Two small servomotors in a robot's elbow and forearm each need the same mount, 400 a year in all, which also tightens their belt by 3 mm either way. The motor is 40 mm square, with a 30 mm pilot 2.5 mm high and a 4 mm flange that has two opposite holes for M4 x 8 screws on a 46 mm circle, put in from the motor's side; its sockets may have to face different ways. Measured from the shaft, each casting offers a pair of ledges that begin 23 mm out on each side and are at least 28 mm wide along the belt, with M3 threads 29 mm out and 7 mm to either side of the middle, for screws with a captive 7 mm washer. The forearm's ledges are milled flat and take the plate's motor side, with the motor between them. The elbow's take its other side, with the motor's pulley between them, and touch it only with a faced 9 mm boss round each thread. Across the ledges there is 72 mm of room. Loads are small: 0.7 kg of motor and a 40 N belt force at peak.

The motor in the forearm, and the motor's pulley in the elbow, fit between the ledges, so the plate is a 42 mm square behind the motor's flange with an ear on each side. The ears are 28 mm wide, like the narrower ledges, and make the plate 70 mm across, inside the 72 mm available.

Each ear has two slots, 3.5 mm wide with 6 mm between their end centres, for the 3 mm of travel each way. They leave 4.5 mm of metal between them. Four M3 hold about 4 x 2.2 kN x 0.15 = 1.3 kN by friction, against a 40 N belt force.

The plate is 4.76 mm thick, which suits the 4 mm of M4 thread left after the motor's flange. It has four tapped holes although a motor uses two, so the motor can be set at any quarter turn and its sockets face where the leads arrive. The outline is laser cut from 6061-T6; the 30 mm pilot bore and the threads are then finished on the mill.

The part in build123d (millimetres):

```python
"""Wrist motor plate."""

import math
from collections import namedtuple
from functools import cache
from build123d import *

LEAD = 0.5  # lead-in of bores and spigots
Plug = namedtuple("Plug", "width height length nose socket")  # a latched plug, and the length of its socket
Motor = namedtuple("Motor", "watts side length flange pilot pilot_h pcd screw holes shaft out key end cap cap_l mouth plug grams")  # mouth: from its face to its sockets, which look to the rear
M100 = Motor(100, 40, 90, 4, 30, 2.5, 46, 4, 2, 8, 25, 3, 3, 36, 16, 58, Plug(10, 7, 14, 7, 12), 560)
Reducer = namedtuple("Reducer", "kind size ratio torque od flange pcd count screw body depth out_z out_d out_pcd out_count out_screw in_z in_d in_pcd in_count in_screw shaft bore grams")
J5_UNIT = Reducer("flat", 17, 80, 15, 70, 5, 62, 8, 3, 54, 0, 21, 40, 27, 6, 4, -3, 20, 13, 4, 3, 20, 0, (310, 110, 30))
Profile = namedtuple("Profile", "pitch land back groove depth flare flare_at")  # HTD: land and back from the pitch line; round groove, its depth, and the round that opens its mouth
HTD3 = Profile(3, 0.38, 0.8, 1.9, 1.3, 2.381, 0.45)
Belt = namedtuple("Belt", "profile width teeth motor_teeth reducer_teeth middle")  # middle: from the reducer's input face
J5_BELT = Belt(HTD3, 6, 120, 30, 30, -1.2)
Pulley = namedtuple("Pulley", "back front web bore")  # a reducer's pulley: how far it reaches each way from the input face
J5_PULLEY = Pulley(4.5, 2, 2.8, 6)
Sheave = namedtuple("Sheave", "face rim hub hub_l screw screw_l grams")  # a motor's pulley, bought
WRIST_SHEAVE = Sheave(7, 1, 20, 6, 3, 4, 18)
Plate = namedtuple("Plate", "thickness length width ear slot_x slot_y screw")  # X runs along the belt
WRIST_PLATE = Plate(4.76, 42, 70, 28, 7, 29, 3)
SLOT = 3  # travel that tightens a belt
J5_SEAT = 48
J5_MOTOR_Y = 38


def line(a, b):
    return Edge.make_line(a, b)


def turned(points, plane=Plane.XY):
    """The outline of (radius, height) points revolved about the plane's normal."""
    return plane * Solid.revolve(Face(Wire.make_polygon([(r, 0, z) for r, z in points])), 360, Axis.Z)


def rounded(points, radius):
    """A closed outline through points, with a radius (or one for each corner) at its corners."""
    edges, ends = [], []
    for k, here in enumerate(points):
        r = radius[k] if isinstance(radius, (list, tuple)) else radius
        here = Vector(here)
        back, on = (Vector(points[k - 1]) - here).normalized(), (Vector(points[(k + 1) % len(points)]) - here).normalized()
        half = math.radians(back.get_angle(on)) / 2
        ends.append((here + back * (r / math.tan(half)), here + on * (r / math.tan(half))))
        edges.append([Edge.make_three_point_arc(ends[k][0], here + (back + on).normalized() * (r / math.sin(half) - r), ends[k][1])] if r else [])
    return Wire([e for k, corner in enumerate(edges) for e in (*corner, line(ends[k][1], ends[(k + 1) % len(points)][0]))])


def seat(diameter, floor, mouth, plane, past=3):
    """A bore from its floor out past its mouth, with a lead-in."""
    r, way = diameter / 2, math.copysign(1, mouth - floor)
    return turned([(0, floor), (r, floor), (r, mouth - way * LEAD), (r + LEAD, mouth), (r + LEAD, mouth + way * past), (0, mouth + way * past)], plane)


def oblong(x0, x1, y0, y1, radius):
    return rounded([(x0, y0), (x1, y0), (x1, y1), (x0, y1)], radius)


def slab(outline, low, high, plane=Plane.XY):
    return Solid.extrude(plane.offset(low) * Face(outline), plane.z_dir * (high - low))


def about_y(x=0, z=0):
    """A plane whose normal is the link's Y, through the joint at (x, z)."""
    return Plane((x, 0, z), (1, 0, 0), (0, 1, 0))


def spun(plane, angle):
    return Plane(plane.origin, plane.x_dir.rotate(Axis((0, 0, 0), plane.z_dir), angle), plane.z_dir)


def corners(x, y):
    return [(a * x, b * y) for a in (-1, 1) for b in (-1, 1)]


def pitch_radius(belt, teeth):
    return teeth * belt.profile.pitch / (2 * math.pi)


@cache
def belt_span(belt):
    """Centre distance at which the belt is taut, and the slant of its runs."""
    r1, r2, span = pitch_radius(belt, belt.reducer_teeth), pitch_radius(belt, belt.motor_teeth), 100
    for _ in range(20):
        slant = math.asin((r1 - r2) / span)
        span = (belt.teeth * belt.profile.pitch - r1 * (math.pi + 2 * slant) - r2 * (math.pi - 2 * slant)) / (2 * math.cos(slant))
    return span, slant


class Stage:
    """A belted joint: the reducer on its plane (Z toward the output), the motor on its plate (Z along the shaft), and both pulleys in mesh with the belt."""

    def __init__(self, unit, plane, belt, pulley, motor, sheave, plate, face, turn):
        self.unit, self.plane, self.belt, self.pulley, self.motor, self.sheave, self.plate, self.face = unit, plane, belt, pulley, motor, sheave, plate, face
        self.motor_plane = spun(face, turn)
        middle = plane.from_local_coords((0, 0, unit.in_z + belt.middle))
        beside = face.origin + face.z_dir * (middle - face.origin).dot(face.z_dir)
        self.belt_plane = Plane(middle, beside - middle, plane.z_dir)
        span, slant = belt_span(belt)
        pitch, run = belt.profile.pitch, span * math.cos(slant)
        self.input_plane = spun(self.belt_plane, 90 - math.degrees(slant - pitch / 2 / pitch_radius(belt, belt.reducer_teeth))).offset(-unit.in_z - belt.middle)
        groove = spun(self.belt_plane, 90 - math.degrees(slant + (pitch / 2 - run) % pitch / pitch_radius(belt, belt.motor_teeth))).x_dir
        self.shaft_plane, self.sheave_plane = Plane(face.origin, groove, face.z_dir), Plane(beside, groove, face.z_dir)
        self.pulley_plane = self.input_plane.offset(unit.in_z)


J5_MOTOR_X = -belt_span(J5_BELT)[0]
J5 = Stage(J5_UNIT, Plane((0, J5_SEAT + J5_UNIT.flange, 0), (1, 0, 0), (0, -1, 0)), J5_BELT, J5_PULLEY, M100, WRIST_SHEAVE, WRIST_PLATE, about_y(J5_MOTOR_X).offset(J5_MOTOR_Y), 180)
CLEAR = {2.5: 2.9, 3: 3.4, 4: 4.5, 5: 5.5, 6: 6.6, 8: 9, 10: 11}


def plate_outline(plate, motor):
    x, y, ear, side = plate.length / 2, plate.width / 2, plate.ear / 2, motor.side / 2 + 1
    if ear == x:
        return oblong(-x, x, -y, y, 4)
    half = [(x, -side), (x, side), (ear, side), (ear, y), (-ear, y), (-ear, side)]
    return rounded(half + [(-a, -b) for a, b in half], [3, 3, 2, 3, 3, 2] * 2)


stage = J5

plate, motor = stage.plate, stage.motor
with BuildPart() as part:
    add(slab(plate_outline(plate, motor), 0, plate.thickness))
    with BuildSketch():
        with Locations(corners(plate.slot_x, plate.slot_y)):
            SlotCenterToCenter(2 * SLOT, CLEAR[plate.screw] + 0.1)
        with PolarLocations(motor.pcd / 2, 4, 45):
            Circle(motor.screw / 2)
    extrude(amount=plate.thickness, mode=Mode.SUBTRACT)
    add(seat(motor.pilot, plate.thickness + 1, 0, Plane.XY), mode=Mode.SUBTRACT)

result = part.part
```
